- Passes the torque of a small brushless motor to the first wheel of a servo's gear train.
- Heights count from the motor's mounting face.
- Shaft: 1.2 mm diameter, ending at 3.3, with a flat 0.5 mm from its axis over the last 1.8 mm.
- Mating wheel: 20 teeth, module 0.3, 20 degree pressure angle, profile shift -0.3, from 1.6 to 3.2; centre distance 4.2 mm. Ratio 2.5 to 1.
- Room: a fixed roof ends at 1.4 and another wheel passes over at 3.7.
- Up to 24 mN m, reversing constantly, at up to 33,500 rpm, in grease.
- One per servo, 3,000 a year.

A ratio of 2.5 against 20 teeth gives 8 teeth. So few would be deeply undercut, so I shift the profile by +0.3, which matches the wheel's -0.3 and keeps the centre distance at 4.2 mm.

The root circle is 1.83 mm and the bore 1.24, which leaves a rim of 0.295 mm. A carburised case would take up most of that, so the pinion is 42CrMo4, hardened right through after hobbing. At 24 mN m the teeth carry 24 / 1.2 = 20 N.

The bore is broached with a flat 0.52 mm from the axis, so the shaft's flat drives it, and retaining compound fills the 0.02 mm gap. The face runs from 1.5 to 3.3, flush with the shaft's tip. It overlaps the wheel by 0.1 mm at each side and stays 0.4 mm under the wheel above.

The model, in CadQuery:

```python
"""Motor pinion. Heights here count from the underside of the servo's case; the motor's mounting face is at 22.8."""

from math import acos, cos, degrees, pi, radians, sin, sqrt, tan
import cadquery as cq

MOTOR_SHAFT_D = 1.2
MOTOR_SHAFT_PLAY = 0.04
MOTOR_FLAT_X = 0.5  # the pinion sits on the shaft's flat, in retaining compound


class Gear:
    """Involute spur teeth; bottom and top are their heights in the servo; topping blunts the tips, in modules; backlash comes off each tooth."""

    def __init__(self, module, teeth, shift, bottom, top, topping=0, backlash=0.01):
        self.module = module
        self.teeth = teeth
        self.shift = shift
        self.bottom = bottom
        self.top = top
        self.topping = topping
        self.backlash = backlash

    @property
    def tip_d(self):
        return self.module * (self.teeth + 2 + 2 * (self.shift - self.topping))

    @property
    def root_d(self):
        return self.module * (self.teeth - 2.5 + 2 * self.shift)

    @property
    def base_d(self):
        return self.module * self.teeth * cos(radians(PRESSURE_ANGLE))

    @property
    def face(self):
        return self.top - self.bottom


PRESSURE_ANGLE = 20
FIRST_SHIFT = 0.3
MOTOR_PINION = Gear(0.3, 8, FIRST_SHIFT, 24.3, 26.1)


def polar(radius, angle):
    return radius * cos(radians(angle)), radius * sin(radians(angle))


def half_tooth(gear, radius):
    """Half the angle that a tooth takes up at that radius."""
    angle = radians(PRESSURE_ANGLE)
    roll = acos(min(1, gear.base_d / 2 / radius))
    at_pitch = (pi / 2 + 2 * gear.shift * tan(angle) - gear.backlash / gear.module) / gear.teeth
    return degrees(at_pitch + tan(angle) - angle - tan(roll) + roll)


def teeth(gear):
    """The gear's solid body, with a tooth on +x."""
    tip, root, pitch = gear.tip_d / 2, gear.root_d / 2, 360 / gear.teeth
    base = max(root, gear.base_d / 2)
    middle = base + 0.4 * (tip - base)

    def on(radius, side, tooth):
        return polar(radius, tooth * pitch + side * half_tooth(gear, radius))

    outline = cq.Workplane("XY", origin=(0, 0, gear.bottom)).moveTo(*on(root, -1, 0))
    for k in range(gear.teeth):
        if base > root:
            outline = outline.lineTo(*on(base, -1, k))
        outline = (
            outline.threePointArc(on(middle, -1, k), on(tip, -1, k))
            .threePointArc(on(tip, 0, k), on(tip, 1, k))
            .threePointArc(on(middle, 1, k), on(base, 1, k))
        )
        if base > root:
            outline = outline.lineTo(*on(root, 1, k))
        outline = outline.threePointArc(polar(root, (k + 0.5) * pitch), on(root, -1, (k + 1) % gear.teeth))
    return outline.close().extrude(gear.face)


def flatted_bore(gear):
    radius, flat = (MOTOR_SHAFT_D + MOTOR_SHAFT_PLAY) / 2, MOTOR_FLAT_X + MOTOR_SHAFT_PLAY / 2
    half_chord = sqrt(radius**2 - flat**2)
    return (
        cq.Workplane("XY", origin=(0, 0, gear.bottom))
        .moveTo(flat, half_chord)
        .threePointArc((-radius, 0), (flat, -half_chord))
        .close()
        .extrude(gear.face)
    )


result = teeth(MOTOR_PINION).cut(flatted_bore(MOTOR_PINION))
```
